Background: the pitching body of a fruit-picking arm's wrist, which swings ±90 degrees between two fork cheeks. Axes start on the pitch axis: y along it, z along the tool (mm).

- The cheeks' inner faces are at y ±27.
- A pitch actuator, 52 across and 45 long, lies inside with its output end at y −26. Its back has four M3 threads on a 46.5 circle, at 45 degrees to z. It must shed its heat into the body.
- A ball bearing, 30 by 37 by 4, sits at the +y end. The actuator's supply lead comes through it to a socket in the actuator's back.
- The next housing seats at z 34: spigot 39.96 across and 2 long, four M3 on a 58 circle, at 45 degrees to y.
- An angled plug, 4.5 by 8 and 7.5 high, stands on the actuator's side at y 12, facing the tool. Its 3 mm lead and a second lead need room to coil, from there into the next housing's spigot, which is hollow, 36 inside.
- Torque: 12 N m peak.
- Rain. Make 40 a year.

The actuator's bore and the bearing seat share the pitch axis, so both are bored in one block of 6061-T6. Aluminium also carries the heat away: the bore is 52.04 mm, a sliding fit filled with heat paste.

The body is 52 mm wide, which leaves 1 mm to each cheek. Its barrel is 59 mm across, a wall of about 3.5 mm round the actuator. At the +y end a 7 mm floor does two jobs. It holds the bearing, 4 mm deep against a shoulder, and it takes the actuator's four screws, whose heads are sunk 3.2 mm and so clear the cheek.

Toward the tool the barrel runs out square to z 34. A 40 mm chamber there, 5 mm deep, centres the spigot in its mouth and adds 3 mm below it to the leads' room. A 12 mm hole leads from it down to the plug. The M3 threads are 10 mm deep.

The part in FreeCAD (millimetres):

```python
"""Wrist. z runs along the tool from the wrist's axis, y along that axis toward the bearing. The actuator lies in it with heat paste."""

import math
import FreeCAD as App
import Part
from FreeCAD import Vector

CLEAR = {3: 3.4, 4: 4.5, 5: 5.5, 6: 6.6, 8: 9, 10: 11}  # clearance holes
SINK = {3: 6.5, 4: 8, 5: 10}  # counterbores for cap screws
SLIP = 0.04
TIGHT = 0.02
SERVO_D = 52
SERVO_L = 45
SERVO_PCD = 46.5
SIDE_SOCKET_Z = -38
FORK_SLOT = 27
WRIST_BARREL = 59
WRIST_BEARING = (30, 37, 4)
DRUM_NECK = (64, 34)
DRUM_BOLT_PCD = 58
WRIST_CHAMBER = (40, 29)
WRIST_WAY = (12, 20)


def polar(radius, angle):
    return radius * math.cos(math.radians(angle)), radius * math.sin(math.radians(angle))


def circle_of(d, count, start=0):
    return [polar(d / 2, start + 360 * i / count) for i in range(count)]


def drill(shape, d, z0, z1, at=((0, 0),), axis=Vector(0, 0, 1)):
    for x, y in at:
        base = Vector(y, z0, x) if axis == ALONG_Y else Vector(x, y, z0)
        shape = shape.cut(Part.makeCylinder(d / 2, z1 - z0, base, axis))
    return shape


ALONG_Y = Vector(0, 1, 0)
WRIST_HALF = FORK_SLOT - 1
SIDE_SOCKET_Y = -SIDE_SOCKET_Z - WRIST_HALF
DRUM_BOLTS = circle_of(DRUM_BOLT_PCD, 4, 45)


def wrist_outline(y):
    r = WRIST_BARREL / 2
    barrel = Part.Arc(Vector(r, y, 0), Vector(0, y, -r), Vector(-r, y, 0)).toShape()
    neck = Part.makePolygon([
        Vector(-r, y, 0),
        Vector(-r, y, DRUM_NECK[1]),
        Vector(r, y, DRUM_NECK[1]),
        Vector(r, y, 0),
    ])
    return Part.Face(Part.Wire([barrel] + neck.Edges))


floor, top = SERVO_L - WRIST_HALF, DRUM_NECK[1]
wrist = wrist_outline(-WRIST_HALF).extrude(Vector(0, 2 * WRIST_HALF, 0))
wrist = drill(wrist, SERVO_D + SLIP, -WRIST_HALF, floor, axis=ALONG_Y)
wrist = drill(wrist, WRIST_BEARING[1] - 2.5, floor, WRIST_HALF, axis=ALONG_Y)
wrist = drill(wrist, WRIST_BEARING[1] - TIGHT, WRIST_HALF - WRIST_BEARING[2], WRIST_HALF, axis=ALONG_Y)
wrist = drill(wrist, CLEAR[3], floor, WRIST_HALF, circle_of(SERVO_PCD, 4, 45), ALONG_Y)
wrist = drill(wrist, SINK[3], WRIST_HALF - 3.2, WRIST_HALF, circle_of(SERVO_PCD, 4, 45), ALONG_Y)
wrist = drill(wrist, *WRIST_CHAMBER, top)
wrist = drill(wrist, *WRIST_WAY, top, [(0, SIDE_SOCKET_Y)])  # the plug's way from the chamber
wrist = drill(wrist, 3, top - 10, top, DRUM_BOLTS)

result = wrist.removeSplitter()
Part.show(result)
```
